Two battery packs stand side by side in a bomb-disposal robot's hull, each 127 mm long, 62 wide, 112 high and 1.24 kg, with 0.5 between them; one of these guides at each end must keep the pair from sliding lengthwise or sideways while the robot climbs 35° stairs, which puts about 14 N on it, plus bumps. The packs rest on soft foam 16.5 above an aluminium floor 2.5 thick, are held down from above by others, and are lifted straight up by hand; their plugs sit on the front end faces about 100 above the floor and must stay free. There is 40 mm of free floor beyond each end, and 80 guides are needed a year.

The guide has to stop the packs in two directions and leave them free upward, so it is an open corner pair: a web across both pack ends with a wing folded back along each side. The load is only some 14 N plus bumps, and 1.5 mm 5052 sheet carries that and folds without cracking. Laser and brake need no tool of their own at 80 a year.

The wings stand 126 apart for packs that measure 124.5 together, so they drop in without jamming. They are 30 mm long. The top edge is 50 above the floor: that overlaps the packs by 33.5 and stays well below the plugs. A 20 mm foot folds the other way, out from under the packs, and takes two M3 screws 80 apart. The web's lowest 8 mm is only as wide as the foot, 104, so the wings and the foot fold clear of each other.

The model, in CadQuery:

```python
"""Battery guide. A web on x = 0 that takes the packs' ends, a wing at each side and a foot."""

import cadquery as cq

BATTERY = (127, 62, 112)
GUIDE_T, GUIDE_HEIGHT, GUIDE_FOOT, GUIDE_WING, GUIDE_PLAY = 1.5, 50, 20, 30, 0.5
GUIDE_SCREWS = [(14, -40), (14, 40)]
CLEAR = {2.5: 2.9, 3: 3.4, 4: 4.5, 5: 5.5, 6: 6.6, 8: 9}

GUIDE_HALF = BATTERY[1] + 2 * GUIDE_PLAY

t, wide = GUIDE_T, GUIDE_HALF + GUIDE_T

web = (
    cq.Workplane("XY", origin=(0, 0, 8))
    .polyline([(-GUIDE_WING, -wide), (t, -wide), (t, wide), (-GUIDE_WING, wide), (-GUIDE_WING, GUIDE_HALF), (0, GUIDE_HALF), (0, -GUIDE_HALF), (-GUIDE_WING, -GUIDE_HALF)])
    .close()
    .extrude(GUIDE_HEIGHT - 8)
)
web = web.edges("|Z").edges("<<X[1]").fillet(t)
web = web.edges("|Z").edges(">X").fillet(2 * t)

foot = (
    cq.Workplane("XZ", origin=(0, 52, 0))
    .polyline([(0, 8), (0, 0), (GUIDE_FOOT, 0), (GUIDE_FOOT, t), (t, t), (t, 8)])
    .close()
    .extrude(2 * 52)
)
foot = foot.edges("|Y").edges(cq.selectors.NearestToPointSelector((t, 0, t))).fillet(t)
foot = foot.edges("|Y").edges(cq.selectors.NearestToPointSelector((0, 0, 0))).fillet(2 * t)

screws = cq.Workplane("XY").pushPoints(GUIDE_SCREWS).circle(CLEAR[3] / 2).extrude(t)

result = web.union(foot).cut(screws)
```
